- The removable upper half of a clamp that holds a disruptor's barrel on a bomb disposal robot. Each robot has two: 80 a year.
- The barrel is of stainless steel, 30 mm across, and the tool weighs 1.15 kg. It is recoilless, and may point any way, straight down included.
- The lower half is 44 mm long and 48 mm wide. Its top face lies 0.5 mm below the barrel's axis. It has four M5 threads, 13 mm either side of the middle along the barrel and 19.5 mm either side across it.
- Along the barrel there is room from 53 mm behind the clamp's middle to 64 mm ahead of it.
- The barrel must not slip or be dented when the robot jolts over rough ground. Officers change tools outdoors.

The cap must grip a round barrel evenly and come off with four screws. It is a 6061-T6 block with the lower half's outline, 44 × 48 mm, and 20.5 mm high. A long half-bore of 30 mm spreads the grip, and aluminium is softer than the barrel, so it doesn't dent it.

Its lower face stands 0.5 mm above the barrel's axis. With the lower half's 0.5 mm, that leaves a 1 mm gap, so the screws close on the barrel before the halves can meet.

Above the barrel 6 mm of metal remain. The four 5.5 mm holes follow the given pattern. They pass the barrel with 1.75 mm of wall at the closest point, and the same is left to the outer edge. That is thin, but the cap's lower ends hang free over the gap and carry little.

The screws bend the cap over the barrel, so they are tightened to 1.2 N m only. That gives about 1.2 kN a screw, or 2.4 kN a side. If the barrel bears only along the top of the half-bore, the lever is 19.5 mm and the moment 46.8 N m. On a section of 44 × 6 mm that makes 177 MPa, and 6061-T6 yields at about 275 MPa. An M5 screw's usual 5.5 N m could bend the cap for good. At 1.2 N m the four screws press with 4.8 kN, and with a friction of 0.15 on both halves the barrel slips only at about 1.4 kN, over a hundred times the tool's weight.

The block is milled along the barrel's axis, so the half-bore runs true from end to end.

The model, in build123d:

```python
"""Tool cap."""

from build123d import *

BARREL_D = 30
SADDLE, CLAMP_GAP, CLAMP_SCREW_Z = (44, 48), 1, 19.5
CLEAR = {3: 3.4, 4: 4.5, 5: 5.5, 6: 6.6, 8: 9, 10: 11, 12: 13}
X, Y, Z = Vector(1, 0, 0), Vector(0, 1, 0), Vector(0, 0, 1)
CUT, STANDING, SIDES = Mode.SUBTRACT, (Align.CENTER, Align.CENTER, Align.MIN), (-1, 1)


def at(point, z=Z, x=None):
    """The place at a point, with the piece's z and x along the given ways."""
    return Plane(origin=Vector(point), z_dir=z, x_dir=x).location


def block(xs, ys, zs, mode=Mode.ADD):
    with Locations((sum(xs) / 2, sum(ys) / 2, sum(zs) / 2)):
        Box(abs(xs[1] - xs[0]), abs(ys[1] - ys[0]), abs(zs[1] - zs[0]), mode=mode)


def holes(d, points, way, depth):
    with Locations(*[at(p, way) for p in points]):
        Cylinder(d / 2, depth, align=STANDING, mode=CUT)


l, w = SADDLE[0] / 2, SADDLE[1] / 2
with BuildPart() as cap:
    block((-l, l), (CLAMP_GAP / 2, 21), (-w, w))
    holes(BARREL_D, [(-l, 0, 0)], X, 2 * l)
    holes(CLEAR[5], [(a * 13, 0, b * CLAMP_SCREW_Z) for a in SIDES for b in SIDES], Y, 21)

result = cap.part
```
